- A safety pin sits deep inside a satellite. This part leads its 5 mm puller from the outer skin to the pin, and leads both out again.
- Datum: outer face of the skin strip, z = 0; inward is negative.
- Strip: 1.5 mm thick, with a 7.7 mm hole. Nothing may stand out beyond its outer face.
- The pin is 18 mm long, with an M2.5 thread in its head. The head, 5 mm across, lies flush in a unit whose face is at z = -23.5. That unit is lowered past sideways with the strip off, and must stay untouched afterwards.
- Hand force only, up to 20 N; the strip is fitted from outside with this part already on it.
- 2 needed each year.

Without a guide, someone would have to find a 2.5 mm thread through 22 mm of dark gap. A plain turned tube solves that. At two a year it is cut from 3/8 inch 6061-T6 bar, whose 9.525 mm skin stays as the outside.

The bore is 5.4 mm, so puller and pin head run with 0.2 mm all round. The tube is 20 mm long and ends 3.5 mm short of the unit. That gap is shorter than the pin's own length, so the pin enters the guide before it has left the unit.

A neck of 7.5 mm, as long as the strip is thick, fills the strip's hole and ends flush. The shoulder behind it is 1 mm wide. It sets the depth, gives the adhesive a face, and takes any outward pull against the strip.

CAD program (CadQuery, mm):

```python
"""Pin guide. Leads the puller across the gap to the safety pin, and both out again; z = 0 is the strip's outer face."""

import cadquery as cq

STRIP_T = 1.5
SAFETY_HEAD = 5
GUIDE_D, GUIDE_NECK, GUIDE_BORE, GUIDE_LENGTH = 9.525, 7.5, SAFETY_HEAD + 0.4, 20  # from 3/8 inch bar

inner, neck, r = GUIDE_BORE / 2, GUIDE_NECK / 2, GUIDE_D / 2

result = (
    cq.Workplane("XZ")
    .polyline([(inner, 0), (neck, 0), (neck, -STRIP_T), (r, -STRIP_T), (r, -GUIDE_LENGTH), (inner, -GUIDE_LENGTH)])
    .close()
    .revolve(360, (0, 0, 0), (0, 1, 0))
)
```
